Two arms of a hand-set scissor lift also carry its control cable. Design one arm that serves in both frames. x is measured from the centre pivot along the arm.
- A 32 mm boss is welded through at x 0.
- 25 mm cross shafts pass through at x ±765 and are welded in, except at x +765 in the inner frame: there a loose 24.8 mm shaft is pushed through the finished frame.
- A stiffening tube, 30 mm wide and 380 mm long at its foot, is welded over the pivot, above or below.
- Worst load: 950 N square to the arm at both ends, either way, held at the centre.
- P-clips for a 7 mm cable go on one side with M3 screws, at x -100, -300 and -560. The outer frame leaves the hole at -100 empty.
- Plastic plugs, 7 mm deep, close the ends.
- 400 a year; damp air.

Stock rectangular tube, 40 high, 30 wide and 3 thick, matches the stiffener's width and needs only sawing, drilling and tapping. Beyond the stiffener's foot the moment is 950 N x 0.575 m = 546 N m; over 3,780 mm³ that makes 144 MPa. S355 leaves room for shocks.

The boss hole takes 32.2 of the 40 mm height. There the arm relies on the boss and the stiffener welded to it. A hole of the boss's own 32 mm would leave no play for pushing the boss in through both walls; the extra 0.2 mm gives it, and the weld closes the gap.

Shaft holes are 25.2 mm, for sliding the frame together before welding, and for passing the inner frame's loose 24.8 mm shaft afterwards. The tube runs 20 mm past their centres, so a 7 mm plug just clears the shaft.

The three clip holes are in one side wall only, at mid-height. At x -300 and -560 bending stress is close to zero there. At x -100 the stiffener draws the neutral axis about 10 mm toward itself, and the wall sees 950 N x 0.665 m x 9.7 mm / 194,000 mm⁴ = 32 MPa; even three times that at the hole's edge is far below the yield of S355. Powder coat goes on with the finished frame.

The part in build123d (millimetres):

```python
"""Cable arm."""

from build123d import *

CUT = Mode.SUBTRACT
BOSS_D = 32
ARM_L, ARM_H, ARM_W, ARM_WALL, ARM_PAST = 1530, 40, 30, 3, 20
HALF = ARM_L / 2
SHAFT_HOLE = 25.2
CLIP_ALONG = (100, 300, 560)


def circles(d, spots, plane=Plane.XY):
    with BuildSketch(plane) as sketch:
        with Locations(*spots):
            Circle(d / 2)
    return sketch.sketch


def hollow(w, h, wall, plane=Plane.XY):
    """Rectangular tube to EN 10305-5."""
    with BuildSketch(plane) as sketch:
        RectangleRounded(w, h, 1.5 * wall)
        RectangleRounded(w - 2 * wall, h - 2 * wall, 0.5 * wall, mode=CUT)
    return sketch.sketch


def make_arm():
    with BuildPart() as arm:
        extrude(hollow(ARM_W, ARM_H, ARM_WALL, Plane.YZ), amount=HALF + ARM_PAST, both=True)
        extrude(circles(BOSS_D + 0.2, [(0, 0)], Plane.XZ), amount=ARM_W, both=True, mode=CUT)  # the boss is pushed in, then welded
        extrude(circles(SHAFT_HOLE, [(-HALF, 0), (HALF, 0)], Plane.XZ), amount=ARM_W, both=True, mode=CUT)
    return arm.part


with BuildPart() as arm:
    add(make_arm())
    extrude(circles(3, [(-x, 0) for x in CLIP_ALONG], Plane.XZ), amount=ARM_W, mode=CUT)

result = arm.part
```
